In a wire feeder, this lever presses a ball bearing (4 x 13 x 5) against 0.8 mm wire on a driven roll. Take the pinch point as datum, with the wire running along x, 6 mm above a shelf. The lever turns on a steel shoulder screw, 4 mm across and 10 mm long, standing on the shelf 18 mm upstream and 10 mm to the side. The bearing's axis is 6.5 mm to that side, on a shoulder screw with an M3 thread. A spring, 6.8 mm outside, pushes with 60 N at 17 mm downstream, 5 mm above the shelf; with no wire in, it is 16 mm long between its fixed end, 25 mm to the side, and the lever. The wire stands 0.3 mm proud of the roll's groove, which shortens the spring to 15.4 mm, where it gives its 60 N. Guide posts 11 mm up- and downstream come to 4.8 mm from the wire. The lever must swing 4° open. Twelve a year.

The spring acts 35 mm from the pivot and the wire 18 mm, so 60 N becomes 60 x 35 / 18 = 117 N of pinch. Phosphor bronze runs straight on the steel shoulder screw in a 4.03 mm reamed hole, without a bush. The lever is milled from bar, 44 mm long and 9.9 mm high, which leaves 0.1 mm under the screw's head.

Its bar is 8 mm wide and stays 6 mm from the wire, 1.2 mm clear of the posts. Only between them does a nose reach 2.5 mm from the wire, to carry the bearing. There the lever is cut down to 3.05 mm, so the bearing sits level with the wire; a 0.4 mm boss keeps its outer ring from rubbing. Bending at the bearing is 60 x 17 = 1,020 N mm, under 20 MPa.

A 7.5 mm pocket, 5 mm deep, holds the spring in place.

The part in FreeCAD (millimetres):

```python
"""Idler arm. The pinch point lies at x = -524, y = 0, z = 36; x runs downstream, z up from the shelf, and the lever lies toward -y."""

import FreeCAD as App
import Part
from FreeCAD import Vector

JOG_PIN_D = 4
FEED_X = -524
WIRE_Z = 36
IDLER_BEARING = (4, 13, 5)
FEEDER_Z = (24, 30)
IDLER_Y = -IDLER_BEARING[1] / 2
IDLER_PIVOT = (FEED_X - 18, -10)
IDLER_ARM_Y = (-14, -6)
IDLER_SPRING_X = FEED_X + 17
IDLER_SPRING = {"wire": 1.2, "outer": 6.8, "active_coils": 7, "free_length": 19, "fitted_length": 16}
IDLER_ARM_T = 10
IDLER_POCKET = 5
Y, Z = Vector(0, 1, 0), Vector(0, 0, 1)


def prism(corners, span):
    """Extrudes an outline through corners (x, y, radius) along Z and rounds its upright edges."""
    points = [Vector(x, y, span[0]) for x, y, r in corners]
    solid = Part.Face(Part.makePolygon(points + points[:1])).extrude(Z * (span[1] - span[0]))
    for x, y, r in corners:
        middle = Vector(x, y, (span[0] + span[1]) / 2)
        solid = solid.makeFillet(r, [e for e in solid.Edges if e.CenterOfMass.distanceToPoint(middle) < 0.001])
    return solid


IDLER_SPRING_AT = (IDLER_SPRING_X, IDLER_ARM_Y[0] + IDLER_POCKET, FEEDER_Z[1] + IDLER_ARM_T / 2)

low, (near, far) = FEEDER_Z[1] + 0.05, IDLER_ARM_Y
idler = WIRE_Z - IDLER_BEARING[2] / 2

arm = prism([(IDLER_PIVOT[0] - 4, near, 3), (IDLER_SPRING_X + 5, near, 1), (IDLER_SPRING_X + 5, far, 1), (FEED_X + 8, far, 3), (FEED_X + 3, IDLER_Y + 4, 3),
             (FEED_X - 3, IDLER_Y + 4, 3), (FEED_X - 8, far, 3), (IDLER_PIVOT[0] - 4, far, 3)], (low, low + IDLER_ARM_T - 0.1))

# Room for the idler bearing, and the boss it sits on
arm = arm.cut(Part.makeBox(17, 40, 50 - (idler - 0.4), Vector(FEED_X - 8.5, -30, idler - 0.4)))
arm = arm.fuse(Part.makeCylinder(3.3, 0.4, Vector(FEED_X, IDLER_Y, idler - 0.4))).removeSplitter()

# Pivot hole, M3 thread for the idler and spring pocket
pivot_hole = Part.makeCylinder((JOG_PIN_D + 0.03) / 2, IDLER_ARM_T + 2, Vector(*IDLER_PIVOT, low - 1))
idler_hole = Part.makeCylinder(3 / 2, idler - low + 2, Vector(FEED_X, IDLER_Y, low - 1))
spring_pocket = Part.makeCylinder((IDLER_SPRING["outer"] + 0.7) / 2, IDLER_POCKET + 1, Vector(*IDLER_SPRING_AT), -Y)

result = arm.cut([pivot_hole, idler_hole, spring_pocket])
Part.show(result)
```
